Please draw the small stop that limits how far a sprung torch holder can lift. There are three per machine, 360 a year.

An M5 screw stands upright through an 11 mm hole in the holder's flange. The 10 mm washer under its head is 35.5 mm above the flange. A coil spring round the screw presses the flange down: 10 mm outside, 1 mm wire, 13 coils, 34 mm long when fitted. The spring is narrower than the hole, so it needs something to stand on. The holder's hub begins 12 mm from the screw's axis.

After 15 mm of lift the holder must meet a solid stop, before the spring is crushed. The lifter can then push with 640 N, perhaps all on one stop. The holder can also tilt, by up to 7 degrees, and then it meets one stop first. The air is dusty, and nobody will oil it.

One turned piece does both jobs: a flange for the spring to stand on and a tube inside the spring that meets the washer.

The flange is 16 mm wide, so it overlaps the 11 mm hole by 2.5 mm all round and stays 4 mm off the hub. At 1.5 mm thick it leaves the spring its 34 mm. The whole piece is 35.5 - 15 = 20.5 mm high, which stops the lift with the spring still 19 mm long, against 13 coils of 1 mm wire.

The tube has to fit between screw and spring. It's 7.2 mm outside, in a spring 8 mm inside, and 5.5 mm inside, so it slides on the M5 screw. That leaves 17 mm² of metal: 640 N gives 38 MPa. The flange works harder: 640 N at 1.9 mm, spread round the tube's 22.6 mm, bends it at about 145 MPa. Stainless 304 carries both, but only while the holder is level.

A stop that takes the whole push alone meets a tilted holder. The tube can lean only 1.4 degrees on its screw, so the 640 N lands on the flange's edge, 4.4 mm from the tube. Spread at 45 degrees, it bends 8.8 mm of flange at about 850 MPa, and the tube, loaded 8 mm off its axis, sees about 250 MPa. 304 yields at about 205 MPa, so in 304 the piece would bend. It's therefore made of stainless 17-4PH, hardened to H900, which yields at about 1170 MPa. It's turned soft and then hardened for an hour at about 480 °C, which shrinks it by only about 0.01 mm. This steel too slides without rusting in place.

CAD program (build123d, mm):

```python
"""Stop tube, of stainless 17-4PH hardened to H900. Slides on the spring's screw; its flange seats the spring and spans the wide hole in the holder's flange."""

from build123d import *

CLEAR = {3: 3.4, 4: 4.5, 5: 5.5, 6: 6.6, 8: 9, 10: 11, 12: 13.5}
FLOAT = 15
HOLD_SPRING_L = 34
STOP_TUBE_D, STOP_FLANGE_D, STOP_FLANGE_T = 7.2, 16, 1.5


def outline(*corners):
    """A sketch through corners (x, y) or (x, y, radius)."""
    with BuildSketch() as sketch:
        Polygon(*[c[:2] for c in corners], align=None)
        for x, y, *radius in corners:
            if radius:
                fillet(sketch.vertices().sort_by_distance((x, y, 0))[0], radius[0])
    return sketch.sketch


def turned(*profile, mode=Mode.ADD):
    """A solid of revolution about z through (diameter, z)."""
    revolve(Plane.XZ * outline(*[(d / 2, z) for d, z in profile]), Axis.Z, mode=mode)


def stop_tube_profile():
    return [(STOP_TUBE_D, STOP_FLANGE_T + HOLD_SPRING_L - FLOAT), (STOP_TUBE_D, STOP_FLANGE_T), (STOP_FLANGE_D, STOP_FLANGE_T), (STOP_FLANGE_D, 0)]


profile = stop_tube_profile()
with BuildPart() as part:
    turned((CLEAR[5], profile[0][1]), *profile, (CLEAR[5], 0))

result = part.part
```
